- The hand lever of a potato cutter; pulling it forward drives the cut through two links.
- Datum: pivot axis, lever closed.
- Pivot: a fixed tube, 12 in diameter and 117 long, between two lugs.
- Link pin: an 8 mm shoulder, 73.5 forward and 67.8 up (100 from the pivot); the links' inner faces are 17 apart.
- Swing: 117° up and back.
- The machine's top edge reaches 145 up, from 275 to 307 forward.
- Closed, it must stay within 480 forward and 325 up.
- Cutting puts up to 770 N on the pin, square to the crank. The hand should give no more than 200 N, but may lean with 200 N on either stop.
- Little sideways wobble at the hand.
- Wet hands, daily washing; 20,000 a year.

Cutting needs 770 × 0.1 = 77 N·m. With the hand 440 from the pivot that is 175 N. The grip's tip lies 408 forward and the lever clears the machine's top by about 25.

The lever is one grey iron casting, parted in its middle plane and powder coated. Its shank rises steeply from the hub to the link pin and bends there toward the grip, so the eye sits on the shank and needs no arm of its own. Just past the eye the shank is about 29 deep and 12 thick with rounded edges; 200 N acting 343 away gives about 50 MPa.

The hub is 116 long, which leaves 1 mm of end play, and is bored 12.2. The grip can then tilt by 0.2 × 440 / 116 = 0.8 mm either way, and the end play adds 0.5 mm, so it wobbles by 1.3 mm either way. The hub tapers from 27 to 22 toward both ends for draft.

The eye is 16.5 wide, 0.25 clear of each link. The grip swells to 31 to fill the hand.

The model, in CadQuery:

```python
"""Lever, closed, about its pivot: x to the rear, y up, z along the pivot."""

from math import acos, atan2, cos, degrees, hypot, radians, sin
import cadquery as cq

SAND_DRAFT = 2
M8_PIN = 8.2
PIN_WASHER = (8, 15, 2)  # ISO 8738
PUSHER_BASE = 10
EDGE_GAP = 1.5
AXIS_Z = 137
SLEEVE_L = 50
STROKE = 170
ROD_L = SLEEVE_L + STROKE
WEB, BACK_WEB = 5.5, 7.5  # half thickness as cast; the back stand bears the lever's pull
BOSS_H = 1
SEAT, BACK_SEAT = WEB + BOSS_H, BACK_WEB + BOSS_H
PIVOT_REACH = 46
PIVOT_Z, HUB_L, HUB_D, HUB_END_D = 73, 116, 27, 22
HUB_BORE = 12.2
SHANK_T, SHANK_R = 12, 4
SHANK_FOOT, SHANK_END = (10, 7), 18
KNEE_OUT, KNEE_IN = (-49, 91, 90), (-66, 66, 60)  # corners: x, y, radius
CRANK, EYE_D = 100, 26  # with the links it gives 4.3 to 1 at the least, rising to 6.3 at the end of the cut
GRIP_ROOT, GRIP_RISE, GRIP_L = (-305, 198), 25, 114
GRIP = [(0, 5.5), (12, 8), (23, 10.7), (32, 11), (48, 12.7), (78, 15.7), (102, 11.3)]  # along, radius
CARRIAGE_T = 7
PAD_H = 2.5
MOUNT_EYE = 18
LINK = 175
LINK_T = 3
SIDE_PLAY = 0.25
SHOULDER_L = 25
LINK_X = (SHOULDER_L - PIN_WASHER[2]) / 2 - LINK_T  # a washer covers the relief under the head, so both links bear in full
EYE_W = 2 * (LINK_X - SIDE_PLAY)
ROD_Y = 2 * SEAT
BACK_Y = ROD_Y + ROD_L + BACK_SEAT
PUSHER_Y = EDGE_GAP + PUSHER_BASE
CARRIAGE_Y = PUSHER_Y + CARRIAGE_T
MOUNT_Y = CARRIAGE_Y + PAD_H
PIVOT = cq.Vector(0, BACK_Y + PIVOT_REACH, PIVOT_Z)
WRIST = cq.Vector(0, MOUNT_Y + MOUNT_EYE, AXIS_Z)


def crank_angle(travel):
    """The crank's rise from the forward level, with the carriage drawn back by travel."""
    run, rise = PIVOT.y - WRIST.y - travel, WRIST.z - PIVOT.z
    span = hypot(run, rise)
    return degrees(atan2(rise, run) + acos((CRANK**2 + span**2 - LINK**2) / (2 * CRANK * span)))


EYE = (-CRANK * cos(radians(crank_angle(0))), CRANK * sin(radians(crank_angle(0))))

grip_place = cq.Location((*GRIP_ROOT, 0), (0, 0, 1), 180 - GRIP_RISE)
upper, lower = (
    (grip_place * cq.Location((GRIP[3][0], side * SHANK_END / 2, 0))).toTuple()[0][:2] for side in (-1, 1)
)
foot_end = (-SHANK_FOOT[0], -SHANK_FOOT[1])
shank = cq.Sketch().polygon([SHANK_FOOT, KNEE_OUT[:2], upper, lower, KNEE_IN[:2], foot_end, SHANK_FOOT])
for x, y, radius in (KNEE_OUT, KNEE_IN):
    shank = shank.vertices(cq.selectors.NearestToPointSelector((x, y, 0))).fillet(radius).reset()

half = (
    cq.Workplane("XY")
    .placeSketch(shank)
    .extrude(SHANK_T / 2, taper=SAND_DRAFT)
    .faces(">Z")
    .edges()
    .fillet(SHANK_R)
)
hub = cq.Solid.makeCone(HUB_D / 2, HUB_END_D / 2, HUB_L / 2)
eye = cq.Workplane("XY").center(*EYE).circle(EYE_D / 2).extrude(EYE_W / 2, taper=SAND_DRAFT)
body = half.union(hub).union(eye).mirror("XY", union=True)

grip = (
    cq.Workplane("XY")
    .lineTo(*GRIP[0])
    .spline(GRIP[1:] + [(GRIP_L, 0)], tangents=[(1, 0.2), (0, -1)], includeCurrent=True)
    .close()
    .revolve(360, (0, 0), (1, 0))
)
bores = (
    cq.Workplane("XY")
    .circle(HUB_BORE / 2)
    .moveTo(*EYE)
    .circle(M8_PIN / 2)
    .extrude(HUB_L, both=True)
)

result = body.union(grip.val().moved(grip_place)).cut(bores)
```
